At the foot of each flat side panel of a robot we want a bulging cover. On one side it hides a drain tap, so it must come off quickly and go back level.

Datum: the panel's outer face is z = 0; y is height above the floor, x is from the panel's middle.
- Panel: 3 mm ABS, its lower edge an arc of 153 mm radius centred at y = 529.
- Tap window: 64 × 36 mm, centred at y = 404. The tap's end, 13 mm across, stands out to z = 7 at y = 398.
- The panel offers an M4 nut at (0, 434), its head 9 mm across and 1 mm proud, and at y = 436 a 4.5 mm hole and a slot 4.5 × 6.5 mm, 124 mm apart.
- The robot's bumper protects everything up to z = 90.

A leaning hand gives 50 N. Drips run down the panel. Painted white; 600 a year.

One screw makes it quick to remove, and two pegs keep it level. The pegs are 4.4 mm across and as long as the panel is thick. One fits the hole; the other has the slot, which takes up an error of 1 mm either way in their distance.

The cover reaches from y = 376, on the panel's lower arc, to 458, and bulges 24.5 mm, enough to clear the tap. Its top slopes outwards, so drips run off it. The screw sits at the bottom of a deep well, with a recess underneath for the nut's head.

A double-curved shell with pegs and a well suits injection moulding, and 600 a year carries the mould. The ABS wall is about 2.5 mm. Its crease is rounded 1.5 mm inside and 4 mm outside, which keeps the wall even. The rim ends in a square land, 1.5 mm high along the top and 1.7 mm along the arc, because a feathered edge would fill badly and chip.

Inside the cover each peg goes on as a cross of ribs, 13 mm long, and 10 mm wide and 1.5 mm thick at the wall. A solid post, 4.7 mm thick where it meets the 2.5 mm wall, would leave a sink mark in the painted top. It would also be too weak: 50 N down on the top, 90 mm to one side of the screw, puts 50 × 90 / 124 = 36 N on each peg, and 36 × 13.4 / 10.1 = 48 MPa in the post's root, where ABS yields at about 40. The cross brings the root down to 36 × 13.4 / 25.2 = 19 MPa. The same cross, trimmed to 4.4 mm across, runs on as the peg, because a round peg on the ribs' end would be trapped in the mould. Even a force at its tip, 3 mm out, bends the peg to only 36 × 3 / 4 = 27 MPa.

CAD program (CadQuery, mm):

```python
"""Sill."""

import cadquery as cq
from math import cos, radians, sin, tan

MOULD_WALL = 2.5
DRAFT = 1
PIN_DRAFT = 0.6
CORNER_R = 1.5  # inside the crease, and one wall more outside
BODY_TOP = 1046
CREST = ((300, 8), (160, 62), (434, 20))  # side outline from the top down: radius, degrees
BELLY_Z, BELLY_R, BELLY_TURN = 555, 260, 22
PANEL_T, PANEL_X, PANEL_INSET = 3, 162.5, 38
SILL_X, SILL_TOP, SILL_RIM, SILL_SCREW_Z, SILL_SEAT = 191, 458, 422, 434, 3
SILL_PEG = (62, 436)
SILL_PEG_D = 4.4
SILL_RIBS = (10, 1.5, 13.4)  # the pegs grow out of crosses of ribs: width and thickness at the wall, and the wall's height there
SILL_LAND = 1.5  # its rim ends square all round, without a feather edge
RIVET_NUT_HEAD, RIVET_NUT_HT = 9, 1  # rivet nuts M4


def rod(d, z0, z1, at=(0, 0)):
    return cq.Workplane("XY", origin=(*at, z0)).circle(d / 2).extrude(z1 - z0)


def boss(d, z0, z1, at=((0, 0),), draft=DRAFT):
    """d across at z0, and narrower by the draft at z1."""
    slim = d / 2 - abs(z1 - z0) * tan(radians(draft))
    radii = (d / 2, slim) if z1 > z0 else (slim, d / 2)
    cone = cq.Solid.makeCone(*radii, abs(z1 - z0))
    return cq.Workplane("XY").newObject(
        [cone.moved(cq.Location((x, y, min(z0, z1)))) for x, y in at]
    )


def side_arcs():
    """The torso's side outline, from top to bottom: centre, radius, first and last angle from upright."""
    arcs, y, z, a = [], 0, BODY_TOP, 0
    for r, turn in (*CREST, (BELLY_R, BELLY_TURN), (None, 90 - BELLY_TURN)):
        r, z = r or y / sin(radians(a)), BELLY_Z if a == 90 else z
        centre = (y - r * sin(radians(a)), z - r * cos(radians(a)))
        arcs.append((centre, r, a, a + turn))
        a += turn
        y, z = centre[0] + r * sin(radians(a)), centre[1] + r * cos(radians(a))
    return arcs


SILL_PEGS = [(s * SILL_PEG[0], SILL_PEG[1]) for s in (-1, 1)]


def sill_form(inset):
    """A dome under a sloping top. Both run on below the panel's face, and are trimmed square at the rim."""
    (_, centre), r, _, _ = side_arcs()[-1]
    low, bulge = centre - r + PANEL_INSET, SILL_X - PANEL_X - PANEL_T
    ridge, drop, past = bulge - 1, 1.2 * inset, 10
    toe, crown = (low - past, SILL_LAND - 0.8 * past - 1.3 * inset), (SILL_RIM, bulge - 1.1 * inset)
    brow, eave = (SILL_RIM + 2, ridge - drop), (SILL_TOP, SILL_LAND - drop)
    foot = (2 * eave[0] - brow[0], 2 * eave[1] - brow[1])
    dome = (
        cq.Workplane("YZ")
        .moveTo(*toe)
        .threePointArc((low + 19, 14 - drop), crown)
        .lineTo(centre, crown[1])
        .lineTo(centre, toe[1])
        .close()
        .revolve(360, (centre, 0), (centre, 1))
    )
    slope = (
        cq.Workplane("YZ", origin=(-r, 0, 0))
        .polyline([(0, foot[1]), foot, brow, (0, brow[1])])
        .close()
        .extrude(2 * r)
    )
    trim = cq.Workplane("XY", origin=(0, 0, -past)).box(
        2 * r, SILL_TOP, past + 2 * bulge, centered=(True, False, False)
    )
    return (
        dome.intersect(slope)
        .edges()
        .filter(lambda e: e.Center().z > 0)
        .fillet(CORNER_R + MOULD_WALL - inset)
        .intersect(rod(2 * (centre - low), 0, bulge, (0, centre)))
        .intersect(trim)
    )


def ribbed(d, z0, z1):
    """Like a boss on each peg's axis, but only a cross of ribs is left of it."""
    (_, t, root), (x, y) = SILL_RIBS, SILL_PEG
    a, b = (t / 2 + (z - root) * tan(radians(PIN_DRAFT)) for z in (z0, z1))

    def section(at):
        return [(at - a, z0), (at + a, z0), (at + b, z1), (at - b, z1)]

    # one bar through both pegs
    cross = (
        cq.Workplane("YZ", origin=(-x - d, 0, 0))
        .polyline(section(y))
        .close()
        .extrude(2 * (x + d))
    )
    for s in (-1, 1):
        cross = cross.union(
            cq.Workplane("XZ", origin=(0, y + d, 0))
            .polyline(section(s * x))
            .close()
            .extrude(2 * d)
        )
    return cross.intersect(boss(d, z0, z1, SILL_PEGS, draft=PIN_DRAFT))


def make_sill():
    """In the panel's coordinates, z = 0 on its outer face; the screw sits in a well, and two pegs keep it level."""
    well, high = (0, SILL_SCREW_Z), SILL_X - PANEL_X
    hollow = (
        sill_form(MOULD_WALL)
        .cut(boss(14, high, 0, [well]))
        .cut(ribbed(SILL_RIBS[0] + 2 * (high - SILL_RIBS[2]) * tan(radians(PIN_DRAFT)), high, 0))
    )
    return (
        sill_form(0)
        .cut(hollow)
        .union(ribbed(SILL_PEG_D, 0, -PANEL_T))  # the same ribs, so that nothing is trapped in the mould
        .cut(rod(RIVET_NUT_HEAD + 0.6, 0, RIVET_NUT_HT, well))
        .cut(rod(4.5, 0, high, well))
        .cut(boss(9.4, high, SILL_SEAT, [well]))
    )


result = make_sill()
```
